We need the door that shuts the cells into the underside of a small toy robot, 200,000 a year. Origin: toy's middle, on the flat underside; y to the tail, z up into the toy; mm. Two stacks of LR44 cells stand at (±6.8, 28) in pockets 12.3 across, whose mouths lie at z 2.0. The cells' lower faces are at z 2.6.

A brass strip, 19 × 5 × 0.3 with 1 mm corners and a 1.7 hole in its middle, joins the stacks, with a pip 0.6 high under each. The door carries it at (0, 28), top at z 2.0. Over its middle is room 3.7 across up to z 2.6.

A captive M2 screw, head 5 across, enters at (0, 20.5). A nylon washer 3.8 across, pushed onto its neck inside the door, keeps it there. At the rear the base has a ledge: top z 2.0, edge y 35.05, with a slot over it 6.8 wide, 1.5 deep and 2.35 high. In a fall, allow 20 N from each stack. Nothing may come loose when it's opened.

The door has to carry 40 N between one screw and one ledge, and lie flush. I mould it in ABS, 2 mm thick, which fills the depth up to the pockets.

A hook 6.4 mm wide reaches 1.2 mm over the ledge with 0.15 mm of play, so one screw is enough. Its lip is 1.4 mm thick, and the tip is bevelled on the ledge's side for swinging in. The plan follows both pockets with a 0.7 mm lap and runs forward to a round ear about the screw's 2.3 mm hole.

The strip lies in a recess 0.3 mm deep. A 1.5 mm stud passes through its hole and is heat-staked to a head 2.7 mm across and 0.4 high, so no loose screw or clip is needed. One stack's 20 N acts 6.8 mm off the middle: 136 N mm on 13.7 mm of wall, 1.7 mm thick at the recess, gives 21 MPa. ABS takes that.

The part in build123d (millimetres):

```python
"""Battery door."""

from functools import cache
from math import radians, tan
from build123d import *

FINE_DRAFT = 0.5  # ribs, bosses and bores
GAP = 0.1  # between mouldings that fit into each other
PASS_D = 2.3
BAY_X = 6.8
BAY_Y = 28
BAY_R = 6.15
DOOR_T, DOOR_LAP, DOOR_EAR_D, DOOR_SCREW_Y = 2, 0.7, 7, 20.5
DOOR_REAR = BAY_Y + BAY_R + DOOR_LAP
HOOK_W = 6.4
HOOK_REACH = 1.4
HOOK_STEM = 1.6
HOOK_LIP = 1.4
HOOK_PLAY = 0.15
BRIDGE = (19, 5)
BRIDGE_R = 1
BRIDGE_T = 0.3
STUD_D = 1.5
STUD_HEAD = (2.7, 0.4)
LOW = (Align.CENTER, Align.CENTER, Align.MIN)


def boss(at, d, zs, draft=FINE_DRAFT):
    """A round boss, or the core pin of a hole, d across at zs[0]."""
    height = abs(zs[1] - zs[0])
    with BuildPart() as feature:
        with Locations(Plane((*at, zs[0]), x_dir=(1, 0, 0), z_dir=(0, 0, zs[1] - zs[0]))):
            if draft:
                Cone(d / 2, d / 2 - height * tan(radians(draft)), height, align=LOW)
            else:
                Cylinder(d / 2, height, align=LOW)
    return feature.part


def hole(at, d, zs):
    return boss(at, d, zs, 0)


def door_plan(grow=0):
    with BuildSketch() as plan:
        with Locations((0, BAY_Y)):
            SlotCenterToCenter(2 * BAY_X, 2 * (BAY_R + DOOR_LAP + grow))
        with Locations((0, DOOR_SCREW_Y + 2)):
            SlotCenterToCenter(4, DOOR_EAR_D + 2 * grow, rotation=90)
    return plan.sketch


@cache
def make_door(staked=True):
    """Origin under the base's middle, on the door's outer face. A stud is heat-staked over the contact in its recess."""
    (head_d, head_h), lip = STUD_HEAD, DOOR_T + HOOK_PLAY
    with BuildPart() as door:
        extrude(door_plan(), amount=DOOR_T)
        with BuildSketch(Plane.YZ):
            stem, top, tip = DOOR_REAR - HOOK_STEM, lip + HOOK_LIP, DOOR_REAR + HOOK_REACH
            Polygon((stem, DOOR_T), (DOOR_REAR, DOOR_T), (DOOR_REAR, lip), (tip - 0.6, lip), (tip, lip + 0.3), (tip, top), (stem, top), align=None)
        extrude(amount=HOOK_W / 2, both=True)
        with BuildSketch(Plane.XY.offset(DOOR_T)):
            with Locations((0, BAY_Y)):
                RectangleRounded(BRIDGE[0] + 2 * GAP, BRIDGE[1] + 2 * GAP, BRIDGE_R)
                Circle(STUD_D / 2, mode=Mode.SUBTRACT)
        extrude(amount=-BRIDGE_T, mode=Mode.SUBTRACT)
        with Locations((0, BAY_Y, DOOR_T)):
            Cylinder(*((head_d / 2, head_h) if staked else (STUD_D / 2, head_h * (head_d / STUD_D) ** 2)), align=LOW)
        add(hole((0, DOOR_SCREW_Y), PASS_D, (0, DOOR_T)), mode=Mode.SUBTRACT)
    return door.part


result = make_door()
```
